A panel is needed to close the underside of a camera housing on a drone's nose against spray. Datum: the nose's face; x across, f forward, in mm.
- The housing's opening runs from f 3 to 126.5. It is 137 wide at the back and 123 at the front, with 6.5 mm corners.
- Its M3 threads are at (±62, 9) and (±55, 120), 2 above the lower rim.
- The camera's neck, 40 across, turns about (0, 73). With the stop lug at its side it sweeps a 55 mm circle. It hangs on soft mounts and sways a little.
- The camera's yoke is 110 wide, its top lies 3 below the housing's lower rim, and it is fitted after the panel.
- Four M4 mount screws, heads 7.6 across, lie above the panel at x ±41, f 43 and 103. The camera must come out without being taken apart.
- It carries no load but its own weight. Yearly need: 100.

With no load and no bend, a flat sheet does it: 2 mm ABS, laser cut. It fills the 2 mm recess, so its underside is flush with the rim.

The outline follows the opening with a 0.6 mm gap all round, enough for the tolerances of housing and panel and small enough to stop most spray.

The neck passes a 58 mm hole. That leaves about 1.5 mm round the sweep for the mounts' sway; more would let in more water. Away from the lug the ring round the neck is 9 mm wide, and spray gets in there: as drawn over 1,300 mm² stay open. The panel can't close them, as the lug must pass. Bond a 1 mm ABS disc, 70 mm across and cut out for neck and lug, on top of the yoke. It turns with the yoke, reaches 6 mm under the panel all round and leaves a 2 mm gap for the sway, through which a little spray can still come.

The yoke is wider than this hole, so the panel is trapped between the yoke and the mounts. I therefore let it leave with the camera. Four 8 mm holes under the mount screws admit a key. Left open they would let in spray through 200 mm² in all, so I close each with a blind rubber grommet for an 8 mm hole and a 2 mm panel, which is pulled out for the key. The yoke turns past 3 mm below them, so the grommet's lip may be at most 1.5 mm thick; that leaves 1.5 mm for the sway. With the mount screws and the panel's own four M3 screws undone, camera and floor come down together.

The model, in CadQuery:

```python
"""Snout floor, the panel under the camera housing.
The origin is on the nose's face at the housing's lower rim; y points aft, so that y = -f, and z points up."""

import cadquery as cq

SIDES = (-1, 1)
CLEAR = {2.5: 2.9, 3: 3.4, 4: 4.5, 5: 5.5, 6: 6.6, 8: 9}
SKIN, SEAM = 1.5, 0.6
NOSE_Y = -367
SNOUT_L = 128
SNOUT_W = (71, 63)
SNOUT_R = 8
SNOUT_BACK = 3
SNOUT_FLOOR_SCREWS = [(s * x, y) for s in SIDES for x, y in ((62, -9), (55, -120))]
BALL_AT = (0, -440, 442)
PAN_STOP_R = 24
PAN_LUG_L = 6
GIMBAL_MOUNTS = [(s * 41, t * 30) for s in SIDES for t in SIDES]


def both_sides(half):
    """A closed outline from its right half."""
    return [*half, *((-x, y) for x, y in reversed(half))]


PAN_Y = BALL_AT[1] - NOSE_Y  # the neck's axis, from the nose's face


def snout_plan():
    return both_sides([(SNOUT_W[1] - SNOUT_R, SNOUT_R - SNOUT_L), (SNOUT_W[0] - SNOUT_R, 10)])


def make_snout_floor():
    behind = (
        cq.Workplane("XY", origin=(0, -SNOUT_BACK - SEAM, 0))
        .box(3 * SNOUT_W[0], SNOUT_L, 2, centered=(True, False, False))
    )
    return (
        cq.Workplane("XY")
        .polyline(snout_plan())
        .close()
        .offset2D(SNOUT_R - SKIN - SEAM)
        .extrude(2)
        .cut(behind)
        .pushPoints(SNOUT_FLOOR_SCREWS)
        .circle(CLEAR[3] / 2)
        .cutThruAll()
        .pushPoints([(0, PAN_Y)])
        .circle((2 * PAN_STOP_R + PAN_LUG_L + 4) / 2)
        .cutThruAll()
        .pushPoints([(x, PAN_Y + y) for x, y in GIMBAL_MOUNTS])
        .circle(8 / 2)  # for a key: the gimbal comes out with this floor; blind grommets close them
        .cutThruAll()
    )


result = make_snout_floor()
```
